- Turns a conveyor's chain or belt round at the undriven end; two sit on each axle, in two different conveyors.
- Fixed steel axle, 29.92 mm diameter.
- Datum: the wheel's middle plane, 102 mm from the lane's middle. The side plate's inner face lies 44 mm outward. A spacer sleeve begins 20.3 mm inward.
- The chain or belt runs at 78 mm radius. The chain has guide tabs 50.6 mm apart, reaching 5 mm inward of that radius.
- Load: 30 N m on the driven shaft pulls 385 N; with both strands equally tight, each wheel carries 385 N.
- Speed: up to 93 rpm. No grease is allowed near the packs.
- 240 a year.

Without grease, the wheel has to be its own bearing, so I turn it from acetal rod and let it run directly on the steel axle. The bore is 30 mm, which gives 0.08 mm of play.

The rim is 156 mm in diameter and 40 mm wide, so it passes between the chain's tabs with about 5 mm on each side. A 50 mm hub runs outward to 43.7 mm and stops 0.3 mm short of the side plate. The hub keeps the wheel on its track without a collar or ring, and lengthens the bearing to 63.7 mm.

Pressure in the bore averages 385 / (30 x 63.7) = 0.20 MPa, about double at the inner end because the hub lies to one side, and the surface slides at π x 0.03 x 93 / 60 = 0.15 m/s. The product there, 0.06 MPa m/s, is still bearable for dry acetal. The edges have 1 mm chamfers. Two chuckings finish it, and one shape serves both conveyors.

The part in build123d (millimetres):

```python
"""Idler wheel."""

from build123d import *

LANE = 292
TRACK_Y = 102
SHAFT_D = 30
WHEEL_R = 78
WHEEL_W = 40


def outline(points, plane=Plane.XY):
    with BuildSketch(plane) as sketch:
        Polygon(*points, align=None)
    return sketch.sketch


def half_section(z0, outside, inside=(), edge=0.5):
    """Half section of a turned piece from z0: steps (diameter, up to z) outside and inside, with its sharp edges chamfered."""
    chains = []
    for steps in (outside, inside or [(0, outside[-1][1])]):
        starts = [z0, *(z for _, z in steps)]
        chains.append([Vector(d / 2, z) for (d, end), start in zip(steps, starts) for z in (start, end)])
    corners, points = chains[0] + chains[1][::-1], []
    for before, p, after in zip(corners[-1:] + corners, corners, corners[1:] + corners[:1]):
        sharp = edge and p.X > 0 and (p - before).cross(after - p).Z > 0 and min((p - before).length, (after - p).length) > 1.9 * edge
        points += [p + (q - p).normalized() * edge for q in (before, after)] if sharp else [p]
    return outline([(p.X, p.Y) for p in points], Plane.XZ)


hub_end = LANE / 2 - TRACK_Y - 0.3
with BuildPart() as wheel:
    revolve(half_section(-WHEEL_W / 2, [(2 * WHEEL_R, WHEEL_W / 2), (50, hub_end)], [(SHAFT_D, hub_end)], 1), Axis.Z)

result = wheel.part
```
